To tell a robot whether a gripper's magnet is up or down, a 4 x 3 mm signal magnet must ride on the steel piston that moves it. Taking the piston's crown in its raised position as zero, two magnetic switches share a board whose middle plane is at 22.75 mm; the piston drops 7 mm, and the signal magnet should stop equally far above and below that plane. The part stands on an M3 stud 5.5 mm long and moves in a fixed, pressurised tube of Ø6.2 whose end is at 28.35 mm. It carries only its own inertia, at 50 mm/s. Yearly need: 300.

Half the stroke is 3.5 mm, so the signal magnet's middle belongs at 22.75 + 3.5 = 26.25 mm. With a 3 mm magnet flush in the tip, the rod is 27.75 mm long and stops 0.6 mm short of the tube's end.

Aluminium keeps the piston's own flux from being led up to the switches, and the rod weighs under 2 g. It is cut from drawn bar, tapped at one end and bored at the other, and left bare because adhesive holds the magnet.

A diameter of 5.7 mm leaves 0.25 mm of air all round in the tube while the piston stands straight, and a 0.8 mm wall round the magnet's 4.1 mm seat. When the piston tilts as far as its play allows, the tip can touch the tube lightly. The M3 thread is 6.5 mm deep in an 8 mm hole, so the rod seats on the crown before the stud reaches the thread's end.

The part in build123d (millimetres):

```python
"""Signal rod. Carries the signal magnet out of the steel, up to the piston switches."""

from build123d import *

EDGE = 0.3
M2, M3, M4, M5, M10 = 2, 3, 4, 5, 10
BODY_H = 26
POLE_H = 4.5
STOP_GAP = 0.35  # the gap left over the gripper's centre pole when the piston is down
STROKE = 7
MAGNET_T = 5
BOND = 0.1
SPIGOT_H = 0.8
SHOE_RIM = 3.2
SLEEVE_H = MAGNET_T + BOND + 2 * SPIGOT_H
PISTON_H = 5
ROD_D, ROD_TAP_DEPTH, ROD_DRILL_DEPTH = 5.7, 6.5, 8
SIGNAL_D, SIGNAL_T = 4, 3  # the magnet in the rod's tip, north up
CAP_H = 7
ADAPTER_H = 25
PILOT_H = 2.5
SEAT_Z = ADAPTER_H - PILOT_H
POST_H = 5.5
BOARD_T = 1
SHOE_LEVEL = POLE_H + STOP_GAP + STROKE
SLEEVE_LEVEL = SHOE_LEVEL + SHOE_RIM
PISTON_LEVEL = SLEEVE_LEVEL + SLEEVE_H
CROWN_LEVEL = PISTON_LEVEL + PISTON_H
ADAPTER_LEVEL = BODY_H + CAP_H
SEAT_LEVEL = ADAPTER_LEVEL + SEAT_Z
BOARD_LEVEL = SEAT_LEVEL - POST_H  # its upper face; one switch stands on each face
SIGNAL_LEVEL = BOARD_LEVEL + (STROKE - BOARD_T - SIGNAL_T) / 2
ROD_L = SIGNAL_LEVEL + SIGNAL_T - CROWN_LEVEL
PITCH = {M2: 0.4, M3: 0.5, M4: 0.7, M5: 0.8, M10: 1}
TAP_DRILL = {d: d - pitch for d, pitch in PITCH.items()}
UP = (Align.CENTER, Align.CENTER, Align.MIN)
FLIP = Rot(180, 0, 0)


def rims(builder, *corners):
    """The circular edges at these (diameter, height) corners."""
    circles = builder.edges().filter_by(GeomType.CIRCLE)
    return [e for e in circles for d, z in corners if abs(2 * e.radius - d) + abs(e.arc_center.Z - z) < 1e-4]


with BuildPart() as rod:
    Cylinder(ROD_D / 2, ROD_L, align=UP)
    chamfer(rims(rod, (ROD_D, ROD_L)), EDGE)
    with Locations(FLIP):
        Hole(M3 / 2, ROD_TAP_DEPTH)
        Hole(TAP_DRILL[M3] / 2, ROD_DRILL_DEPTH)
    with Locations((0, 0, ROD_L)):
        Hole((SIGNAL_D + BOND) / 2, SIGNAL_T)

result = rod.part
```
